The fixed half of a small air-driven slide: it is the cylinder and guides the moving tool. Datum: cylinder axis, z = 0 at the front closure's outer face.
- 20 mm piston, 10 bar.
- Closures with outer faces at z = 0 and 64: flange 21.8 x 1.9, then a 19.94 spigot; each under a DIN 472 22 x 1 circlip.
- Two 12 mm shafts, 27 mm each side, in four bushings 13 across and 15 long. Rubber pads round the shafts strike both ends.
- G1/8 fittings, 6 mm stud, O-ring under a 13 mm hexagon. Air enters within z = 6.4 to 11 and 53.5 to 57.6.
- Station: four screws on a 31.75 square, No. 10 right through or 1/4-20 from the station's side; two 3/16 inch dowels midway, 31.75 apart; a 4 mm pin 8.2 behind one.
- Two 4 mm round switches, movable along the stroke.
- Room 90 x 45. 3,000 a year.

At 3,000 a year an extrusion die is justified, and it gives the two undercut switch slots for nothing. 6063-T6 extrudes well and takes hard anodising, which the honed bore needs against wear.

The cylinder and both guide bores run through, so one set-up finishes them parallel. Each bushing seat is 15.5 deep with a 12.4 bore behind it as a shoulder. The bushing ends 0.5 below the face, clear of the pads. Between screw hole and bushing seat 2.1 mm of wall remains.

The end recesses put the closures 4.5 below the faces, so the circlips lie sunk and the length is 73.

The ports sit on a 13 mm rib between the slots, with only 1.1 mm of wall to each slot. A spot face therefore stops the fitting's shoulder. Thread runs 5.2 deep, with a relief to 8 for the stud's nose, and a 2.5 mm passage goes on into the bore.

CAD program (build123d, mm):

```python
"""Cylinder body. Here z = 0 is its front face; the brief's z = 0, the front closure's outer face, lies at z = 4.5."""

import math
from build123d import *

BORE = 20
EDGE = 0.3  # edge break and small lead-in
LEAD_ANGLE = 30  # lead-ins that a seal passes
UNC_1_4 = (6.35, 1.27, 5.1)  # 1/4-20 UNC
G_1_8 = (9.73, 0.907, 8.7)
BODY_L = 73
BODY_W = 76
BASE_X = -18.7  # mounting face
LOW_X = 15.2  # port face on the -y side
HIGH_X = 17.8  # port face on the +y side
RIB_X = 19.2
RIB_W = 13
CORNER_R = 0.4
BODY_EDGE = 0.25
LIP_R = 1
SLOT_X = 13.2  # slots for 4 mm round magnetic switches
SLOT_D = 4.2
SLOT_MOUTH = 3.2
SLOT_Y = (RIB_W + SLOT_MOUTH) / 2
SHAFT_Y = 27
RECESS_D = 22  # takes a DIN 472 22 x 1 circlip
RECESS_DEPTH = 6.4
RECESS_CHAMFER = 0.8
GROOVE_D = 23
GROOVE_W = 1.1
GROOVE_DEPTH = 4.4  # to its inner wall
BORE_LEAD = 0.4
PORT_END = 13.3  # from each end face
PORT_FACE_D, PORT_FACE_DEPTH = 15, 0.4  # spot face for a G1/8 fitting's shoulder and O-ring; it runs out at the rib's sides
PORT_X = RIB_X - PORT_FACE_DEPTH
PORT_MOUTH = 10  # a small chamfer, which leaves the O-ring its land
PORT_DEPTH = 8  # below the spot face; the floor is flat, to give the tap room over the cylinder
PORT_THREAD = 5.2  # full thread, from the spot face to the relief
PORT_RELIEF_D = 9.8  # from there to the floor: the tap's lead and the fitting's nose run out in it
ORIFICE_D = 2.5
MOUNT_PITCH = 31.75  # 1 1/4 inch square
MOUNT_END = 15.9  # from the front face
MOUNT_THREAD = 12
MOUNT_CBORE = 8.7  # for No. 10 socket screws
MOUNT_SEAT_X = 8.8
DOWEL_D = 4.76  # for 3/16 inch dowels
DOWEL_DRILL = 4.6
DOWEL_DEPTH = 6
DOWEL_Z = MOUNT_END + MOUNT_PITCH / 2
PIN_D = 4  # a third locating hole, on the +y side only
PIN_DRILL = 3.8
PIN_Z = DOWEL_Z + 8.2
DRILL_POINT = 140
DRILL_PAST = 1  # drilled depth beyond a reamed one
BUSH_D = 13  # thin-wall PTFE-lined bushings
BUSH_L = 15
BUSH_SINK = 0.5  # below the face when on its shoulder, so that the pads strike the body and not a bushing's edge
BUSH_SEAT = BUSH_SINK + BUSH_L
GUIDE_D = 12.4  # between the seats: clear of the shaft, and a shoulder for each bushing
SIDES = (-1, 1)
SHAFTS = [(0, side * SHAFT_Y) for side in SIDES]
PORTS_Z = (PORT_END, BODY_L - PORT_END)
MOUNTS = [(side * MOUNT_PITCH / 2, MOUNT_END + row * MOUNT_PITCH) for side in SIDES for row in (0, 1)]  # y, z
DOWELS = [(side * MOUNT_PITCH / 2, DOWEL_Z) for side in SIDES]  # y, z
PIN = (MOUNT_PITCH / 2, PIN_Z)  # y, z
STANDING = (Align.CENTER, Align.CENTER, Align.MIN)


def point_length(d, angle=DRILL_POINT):
    """Length of a drill's point."""
    return d / 2 / math.tan(math.radians(angle / 2))


def lead(width):
    """Length of a seal's lead-in of that radial width."""
    return width / math.tan(math.radians(LEAD_ANGLE))


def turned(outline):
    """A solid of revolution about z from (radius, z) corners."""
    with BuildPart() as solid:
        with BuildSketch(Plane.XZ) as section:
            Polygon(*outline, align=None)
        revolve(section.sketch, axis=Axis.Z)
    return solid.part


def drilled(steps, mouth=EDGE, angle=DRILL_POINT):
    """A hole along +z from z = 0: (diameter, depth) steps, a chamfered mouth, and a drill's point (angle None: a flat floor)."""
    first, (last, depth) = steps[0][0], steps[-1]
    outline, start = [(0, 0), (first / 2 + mouth, 0)], mouth
    for d, end in steps:
        outline += [(d / 2, start), (d / 2, end)]
        start = end
    return turned([*dict.fromkeys(outline), (0, depth + (point_length(last, angle) if angle else 0))])


def tapped(thread, length, depth, mouth=EDGE):
    """A blind tapped hole, its thread plain at the major diameter."""
    return drilled([(thread[0], length), (thread[2], depth)], mouth)


def facing(origin, way):
    """A place on a face, with z pointing into the metal."""
    return Plane(origin, z_dir=way).location


def body_section(stock=0):
    """The extruded outline, with the port rib between two switch slots; stock is left on the mounting face."""
    half, rib = BODY_W / 2, RIB_W / 2
    with BuildSketch() as section:
        Polygon((BASE_X - stock, -half), (LOW_X, -half), (LOW_X, -rib), (RIB_X, -rib), (RIB_X, rib), (HIGH_X, rib), (HIGH_X, half), (BASE_X - stock, half), align=None)
        with Locations([(SLOT_X, side * SLOT_Y) for side in SIDES]):
            Circle(SLOT_D / 2, mode=Mode.SUBTRACT)
            Rectangle(RIB_X, SLOT_MOUTH, align=(Align.MIN, Align.CENTER), mode=Mode.SUBTRACT)
        fillet(section.vertices().filter_by(lambda v: v.X >= HIGH_X - 0.01 and 0 < v.Y < SHAFT_Y), LIP_R)
        fillet(section.vertices().filter_by(lambda v: v.X >= LOW_X - 0.01 and (v.Y < 0 or v.Y > SHAFT_Y)), CORNER_R)
        if stock:
            fillet(section.vertices().group_by(Axis.X)[0], CORNER_R)
        else:
            chamfer(section.vertices().group_by(Axis.X)[0], EDGE)
    return section.sketch


recess, groove, bore = RECESS_D / 2, GROOVE_D / 2, BORE / 2
closure_seat = turned([
    (0, 0), (recess + RECESS_CHAMFER, 0), (recess, RECESS_CHAMFER), (recess, GROOVE_DEPTH - GROOVE_W), (groove, GROOVE_DEPTH - GROOVE_W),
    (groove, GROOVE_DEPTH), (recess, GROOVE_DEPTH), (recess, RECESS_DEPTH), (bore + BORE_LEAD, RECESS_DEPTH),
    (bore, RECESS_DEPTH + lead(BORE_LEAD)), (0, RECESS_DEPTH + lead(BORE_LEAD))])
bush_seat = drilled([(BUSH_D, BUSH_SEAT), (GUIDE_D, BODY_L / 2)], angle=None)
port = drilled([(G_1_8[0], PORT_THREAD), (PORT_RELIEF_D, PORT_DEPTH)], (PORT_MOUTH - G_1_8[0]) / 2, angle=None)
orifice = drilled([(ORIFICE_D, PORT_X)], 0)
mount = tapped(UNC_1_4, MOUNT_THREAD, RIB_X - BASE_X)
counterbores = {side: drilled([(MOUNT_CBORE, x - MOUNT_SEAT_X)], angle=None) for side, x in zip(SIDES, (LOW_X, HIGH_X))}
dowel = drilled([(DOWEL_D, DOWEL_DEPTH), (DOWEL_DRILL, DOWEL_DEPTH + DRILL_PAST)])
pin = drilled([(PIN_D, DOWEL_DEPTH), (PIN_DRILL, DOWEL_DEPTH + DRILL_PAST)])
section = body_section()
with BuildPart() as body:
    extrude(section, amount=BODY_L, dir=(0, 0, 1))
    chamfer(body.edges().filter_by(Plane.XY), BODY_EDGE)
    # The cylinder and both guide bores run right through, so that one set-up finishes them parallel; the bushing seats are centred on them
    Cylinder(bore, BODY_L, align=STANDING, mode=Mode.SUBTRACT)
    for z, way in ((0, 1), (BODY_L, -1)):
        with Locations(facing((0, 0, z), (0, 0, way))):
            add(closure_seat, mode=Mode.SUBTRACT)
        with Locations([facing((x, y, z), (0, 0, way)) for x, y in SHAFTS]):
            add(bush_seat, mode=Mode.SUBTRACT)
    # Air ports for G1/8 fittings, each with its spot face and its passage into the bore
    with Locations([facing((PORT_X, 0, z), (-1, 0, 0)) for z in PORTS_Z]):
        Cylinder(PORT_FACE_D / 2, PORT_FACE_DEPTH, align=(Align.CENTER, Align.CENTER, Align.MAX), mode=Mode.SUBTRACT)
        add(port, mode=Mode.SUBTRACT)
        add(orifice, mode=Mode.SUBTRACT)
    # Mounting holes: 1/4-20 from the mounting face, or No. 10 screws right through from the port face
    with Locations([facing((BASE_X, y, z), (1, 0, 0)) for y, z in MOUNTS]):
        add(mount, mode=Mode.SUBTRACT)
    for side, x in zip(SIDES, (LOW_X, HIGH_X)):
        with Locations([facing((x, y, z), (-1, 0, 0)) for y, z in MOUNTS if y * side > 0]):
            add(counterbores[side], mode=Mode.SUBTRACT)
    with Locations([facing((BASE_X, y, z), (1, 0, 0)) for y, z in DOWELS]):
        add(dowel, mode=Mode.SUBTRACT)
    with Locations(facing((BASE_X, *PIN), (1, 0, 0))):
        add(pin, mode=Mode.SUBTRACT)

result = body.part
```
